Two of these tie the legs of a chest of drawers together, along the front and the rear; 4,000 a year.

Datum: mid-length, at the top face, on the centreline. The legs present flat upright seats 704 apart. Each seat has two 8 mm holes, 26 deep, on the centreline, 12 and 36 below the datum. The joint is made once, in the factory.

The chest's floor panel, 15 thick, lies on top, with countersunk holes for 4 x 40 screws at 0 and 230 to each side of the datum.

The floor of the room is 140 below the datum, and 70 must stay clear for cleaning. When the chest is shoved, a foot can see 300 N along this part's length. It is visible, and gets knocked by shoes and vacuum cleaners.

Pine strip, 20 x 60, sawn to 704 with the grain lengthwise, does this with straight cuts only. The 60 mm height leaves 80 clear below.

Glued 8 x 50 beech dowels fill the legs' holes, so each end has two matching holes, 26 deep. A 20 mm thickness leaves 6 mm of wood on each side of a dowel. The push at the foot acts 116 mm below the middle of the pair: 300 x 116 / 24 = 1,450 N a dowel. Over 25 mm of glued length that is 2.3 MPa.

Three 2.8 mm pilots in the top face take the floor panel's screws, 25 mm deep in the wood and well away from the dowels. The long edges are rounded at 1.5 mm against knocks. The piece is lacquered, except in the dowel holes.

CAD program (OpenSCAD, mm):

```openscad
// Long apron.

$fn = 96;

WIDTH = 800;
PANEL = 15;
SCREW_L = 40;
PILOT = 2.8;
SPARE = 1; // blind holes run on past what goes into them
LEG_INSET = 36;
APRON_H = 60;
APRON_T = 20;
APRON_R = 1.5;
SEAT = 12;
LEG_DOWEL_D = 8;
LEG_DOWEL_L = 50; // half in the leg and half in the apron
LONG_DOWEL_ZS = [-12, -36];
LONG_SCREW_XS = [-230, 0, 230];
LONG_APRON_L = WIDTH - 2 * (LEG_INSET + SEAT);

eps = 0.01;

// Blind hole, down from z = 0
module hole(d, depth) {
    translate([0, 0, -depth])
        cylinder(d = d, h = depth + eps);
}

module blank() {
    translate([0, 0, -APRON_H / 2])
        rotate([90, 0, 90])
            linear_extrude(height = LONG_APRON_L, center = true)
                offset(r = APRON_R)
                    offset(delta = -APRON_R)
                        square([APRON_T, APRON_H], center = true);
}

module apron() {
    difference() {
        blank();

        for (end = [-1, 1], z = LONG_DOWEL_ZS)
            translate([end * LONG_APRON_L / 2, 0, z])
                rotate([0, end * 90, 0])
                    hole(LEG_DOWEL_D, LEG_DOWEL_L / 2 + SPARE);

        for (x = LONG_SCREW_XS)
            translate([x, 0, 0])
                hole(PILOT, SCREW_L - PANEL + SPARE);
    }
}

apron();
```
